- Carries the pump's suction line through the removable cover of an oil tank.
- The cover is a steel plate 6 mm thick with a round opening of 58.5 mm.
- Inside, a strainer screws on; outside, a hose fitting. Both have G1 1/4 studs 20 mm long and hexagons 50 mm across flats, and both seal on a flat face.
- Flow is 55 L/min under slight suction. A leak would draw air into the pump.
- The fitting is tightened with the cover in place, so this piece must not turn or push through.
- 120 a year, in mineral oil.

One straight bore at G1 1/4 size serves both fittings. With 48 mm of length the two 20 mm studs go in from either end and stay 8 mm apart.

Outside, the piece has two steps. The inner half is 58 mm across and passes through the cover's opening with 0.5 mm of play. The outer half is 63 mm and rests on the cover's outer face with a 2.5 mm shoulder. The shoulder sets the depth before welding and keeps the piece from being pushed through. It leaves 18 mm of boss inside the cover.

Both end faces are wide enough for the fittings' seals, with 1 mm chamfers at their rims. The wall round the thread is at least 8 mm, so weld heat distorts the bore little. S235 joins the steel cover by a continuous weld, which makes the joint airtight and stops the boss from turning. Being round throughout, it is turned from bar.

The part in build123d (millimetres):

```python
"""Suction boss."""

from collections import namedtuple
from build123d import *

Thread = namedtuple("Thread", "d pitch core stud", defaults=(0,))
G114 = Thread(41.91, 2.309, 39.5, 20)
SUCTION_D = 58
SUCTION_L = 48
SUCTION_OUTSIDE = [(SUCTION_D / 2 - 1, 0), (SUCTION_D / 2, 1), (SUCTION_D / 2, SUCTION_L / 2), (SUCTION_D / 2 + 2.5, SUCTION_L / 2),
                   (SUCTION_D / 2 + 2.5, SUCTION_L - 1), (SUCTION_D / 2 + 1.5, SUCTION_L)]


def outline(points, plane=Plane.XY):
    with BuildSketch(plane) as sketch:
        Polygon(*points, align=None)
    return sketch.sketch


def half_section(outside, inside=None):
    return outline(outside + (inside or [(0, outside[0][1]), (0, outside[-1][1])])[::-1], Plane.XZ)


outside = SUCTION_OUTSIDE
inside = [(G114.d / 2, 0), (G114.d / 2, SUCTION_L)]

with BuildPart() as part:
    revolve(half_section(outside, inside), Axis.Z)

result = part.part
```
